Behind the connector plate of a robot's base sit a backup battery, a small circuit board and the first clip of the cable harness. This part carries them.

Datum: inner face of the connector plate (x = 0), its middle (y = 0), and the carrying face.
- It is fixed to the 6 mm steel connector plate. Four M4 socket threads break through that plate at this height, at y = ±32 and ±64 mm; they must stay free.
- Plate and contents enter the base together through a window 150 mm wide with 10 mm corners, whose lower edge lies 7 mm below the carrying face.
- Board, 64 × 42 mm: M3 screws on 55 × 33 mm, centred at (48, 41).
- Battery: M3 at (39, −40) and (103, −40).
- Harness clip: M6 at (107, 23).
- Earth terminals: M6 at (21, −55) and (23, 0).
- Dry, dusty, shaken by the robot. 400 a year.

Everything here is screwed down from above, and nobody can hold a nut behind it once it is in the base. So the plate itself carries the threads. At 6 mm of S235 an M6 screw gets six full turns, and the 7 mm below the carrying face still leaves 1 mm to the window's edge.

It is laser-cut and tapped: three M6 and six M3 holes, all from one side. The core holes for M3, 2.5 mm across, are too fine for the laser in 6 mm plate and are drilled. The body is 128 mm wide, which passes the window with 5 mm on each side even at its rounded lower corners, and it reaches 116 mm in, just past the clip.

The full width cannot meet the connector plate, since it would cover the socket threads. A neck 48 mm wide does, and ends 6 mm short of the nearest thread. It is welded on there, steel to steel, which also gives the earth screws a sound path. A 3 mm fillet runs along the top and both sides of the neck, and stays 3 mm clear of the threads. There must be none underneath: it would strike the window's edge, 1 mm below, and hold the connector plate off its seat. Zinc plating follows the welding.

The model, in build123d:

```python
"""Shelf. It lies on z = 0, with its carrying face at z = 6; x counts from the axis of the robot's base, so the inner face of the connector plate is at x = -183."""

import math
from typing import NamedTuple
from build123d import *

def polar(radius, angle, at=(0, 0)):
    return (at[0] + radius * math.cos(math.radians(angle)), at[1] + radius * math.sin(math.radians(angle)))


def grid(us, vs):
    return [(u, v) for u in us for v in vs]


def both(v):
    return (-v, v)


G18 = 9.728  # ISO 228 G1/8
PITCH = {3: 0.5, 4: 0.7, 5: 0.8, 6: 1, 8: 1.25, 10: 1.5, 12: 1.75, 16: 2, G18: 0.907}
DRILL_POINT, RUN_OUT, REAM_RUN_OUT, LEAD = 140, 3, 1, 0.5
PORT_X = -183
PORT_THICK = 6
SHELF_SIDE = [(PORT_X, -24, 0), (PORT_X + 7, -27, -3), (PORT_X + 11, -63, 1), (PORT_X + 115, -63, 1)]
SHELF = SHELF_SIDE + [(u, -v, r) for u, v, r in SHELF_SIDE[::-1]]
BOARD_AT = (-135, 41)
BOARD_HOLES = grid(both(27.5), both(16.5))
BATTERY_AT, BATTERY_EARS, EARTH_SCREWS = (-112, -40), grid(both(32), [0]), [(-162, -55), (-160, 0)]
CLIP_REACH = 11
BASE_CLIP_X = -76
ROOT_D = 24
TRUNK_D = 20
CUT = Mode.SUBTRACT


def level(axis, w):
    """The sketch plane square to an axis at w. Its u, v are y, z on "X"; x, z on "Y"; x, y on "Z". A slanted axis is a Plane."""
    if isinstance(axis, Plane):
        return axis.offset(w)
    return {"X": Plane.YZ.offset(w), "Y": Plane.XZ.offset(-w), "Z": Plane.XY.offset(w)}[axis]


def spot(axis, at, w):
    return level(axis, w).from_local_coords((at[0], at[1], 0))


def way(axis, a=0, b=1):
    """The direction from level a to level b."""
    return (level(axis, b).origin - level(axis, a).origin).normalized()


def tangents(outline):
    """For each corner circle of an outline, the points where the edge meets and leaves it."""
    lines = []
    for (u0, v0, r0), (u1, v1, r1) in zip(outline, outline[1:] + outline[:1]):
        a = math.atan2(v1 - v0, u1 - u0) - math.acos((r0 - r1) / math.hypot(u1 - u0, v1 - v0))
        lines.append((polar(r0, math.degrees(a), (u0, v0)), polar(r1, math.degrees(a), (u1, v1))))
    return [(lines[k - 1][1], lines[k][0]) for k in range(len(outline))]


def sketch(outline, plane=Plane.XY):
    if len(outline) == 1:
        u, v, r = outline[0]
        return plane * Face(Wire.make_circle(r, Plane((u, v, 0))))
    edges, ends = [], tangents(outline)
    for (u, v, r), (meets, leaves), (onward, _) in zip(outline, ends, ends[1:] + ends[:1]):
        if math.dist(meets, leaves) > 1e-6:
            a, b = (math.degrees(math.atan2(p[1] - v, p[0] - u)) for p in (meets, leaves))
            half = (b - a) % 360 / 2 if r > 0 else -((a - b) % 360) / 2
            edges.append(Edge.make_three_point_arc(meets, polar(abs(r), a + half, (u, v)), leaves))
        edges.append(Edge.make_line(leaves, onward))
    return plane * Face(Wire(edges))


def pad(axis, outline, a, b, mode=Mode.ADD):
    """Extrudes an outline from level a to level b."""
    return extrude(sketch(outline, level(axis, a)), abs(b - a), dir=way(axis, a, b), mode=mode)


def half_section(axis, profile, at):
    plane = Plane(spot(axis, at, 0), x_dir=level(axis, 0).x_dir, z_dir=level(axis, 0).x_dir.cross(way(axis)))
    corners = []
    for before, here, after in zip(profile[-1:] + profile[:-1], profile, profile[1:] + profile[:1]):
        tip = Vector(here[:2])
        back, on = ((Vector(p[:2]) - tip).normalized() for p in (before, after))
        half, r = math.radians(back.get_angle(on)) / 2, here[2] if len(here) > 2 else 0
        corners.append([tip + back * (r / math.tan(half)), tip + (back + on).normalized() * (r / math.sin(half) - r), tip + on * (r / math.tan(half))] if r else [tip])
    edges = []
    for here, after in zip(corners, corners[1:] + corners[:1]):
        if len(here) > 1:
            edges.append(Edge.make_three_point_arc(*here))
        edges.append(Edge.make_line(here[-1], after[0]))
    return plane * Face(Wire(edges))


class Pocket(NamedTuple):
    """All that lies inside an outline is milled away from top to floor."""
    name: str
    axis: object
    outline: list
    top: float
    floor: float
    band: float = math.inf  # the metal reaches only this far in from the outline


class Drilled(NamedTuple):
    name: str
    axis: object
    places: list
    d: float
    top: float
    floor: float
    reamed: bool = False


class Tapped(NamedTuple):
    """The thread reaches floor, and the tap drill RUN_OUT pitches further."""
    name: str
    axis: object
    places: list
    d: float
    top: float
    floor: float


def tap_drill(d):
    return round(d - PITCH[d] + 0.01, 1)


def ream_drill(d):
    return round(d) - (0.2 if d < 13 else 0.5)


def shifted(places, by):
    return [(u + by[0], v + by[1], *rest) for u, v, *rest in places]


def cut_profile(cut):
    """The section of a round cut, as (radius, depth)."""
    r, deep, cone = cut.d / 2, abs(cut.floor - cut.top), math.tan(math.radians(90 - DRILL_POINT / 2))
    if isinstance(cut, Tapped):
        core, end = tap_drill(cut.d) / 2, deep + RUN_OUT * PITCH[cut.d]
        return [(0, 0), (r, 0), (r, deep), (core, deep), (core, end), (0, end + core * cone)]
    if isinstance(cut, Drilled) and cut.reamed:
        core, end = ream_drill(cut.d) / 2, deep + REAM_RUN_OUT
        return [(0, 0), (r, 0), (r, deep), (core, deep), (core, end), (0, end + core * cone)]
    if isinstance(cut, Drilled):
        return [(0, 0), (r, 0), (r, deep), (0, deep + r * cone)]
    if cut.spigot:
        return [(r, 0), (r, deep), (cut.spigot / 2, deep), *([(cut.spigot / 2, LEAD), (cut.spigot / 2 - LEAD, 0)] if cut.fit else [(cut.spigot / 2, 0)])]
    return [(0, 0), *([(r + LEAD, 0), (r, LEAD)] if cut.fit else [(r, 0)]), (r, deep), (0, deep)]


def machine(cuts):
    """Takes seats, pockets and holes out of the part that is being built."""
    for cut in cuts:
        if isinstance(cut, Pocket):
            pad(cut.axis, cut.outline, cut.top, cut.floor, CUT)
            continue
        profile = [(r, cut.top + math.copysign(deep, cut.floor - cut.top)) for r, deep in cut_profile(cut)]
        add([Solid.revolve(half_section(cut.axis, profile, at), 360, Axis(spot(cut.axis, at, 0), way(cut.axis))) for at in cut.places], mode=CUT)


def clip_screw(at, angle, d=TRUNK_D):
    """Where the screw of a cable clip stands, if its tab points along angle."""
    return polar(d / 2 + CLIP_REACH, angle, at)


class Flat(NamedTuple):
    """A piece cut from sheet, lying on z = 0: its outline, thickness, and the outlines of its holes."""
    outline: list
    thick: float
    holes: list = []


BASE_CLIP_SCREW = clip_screw((BASE_CLIP_X, 0), 90, ROOT_D)
SHELF_FLAT = Flat(SHELF, PORT_THICK)
SHELF_CUTS = [Tapped("clip and earth threads", "Z", [BASE_CLIP_SCREW, *EARTH_SCREWS], 6, PORT_THICK, -2), Tapped("board and battery threads", "Z", shifted(BOARD_HOLES, BOARD_AT) + shifted(BATTERY_EARS, BATTERY_AT), 3, PORT_THICK, -2)]
flat = SHELF_FLAT
cuts = SHELF_CUTS

with BuildPart() as piece:
    pad("Z", flat.outline, 0, flat.thick)
    for hole in flat.holes:
        pad("Z", hole, 0, flat.thick, CUT)
    machine(cuts)

result = piece.part
```
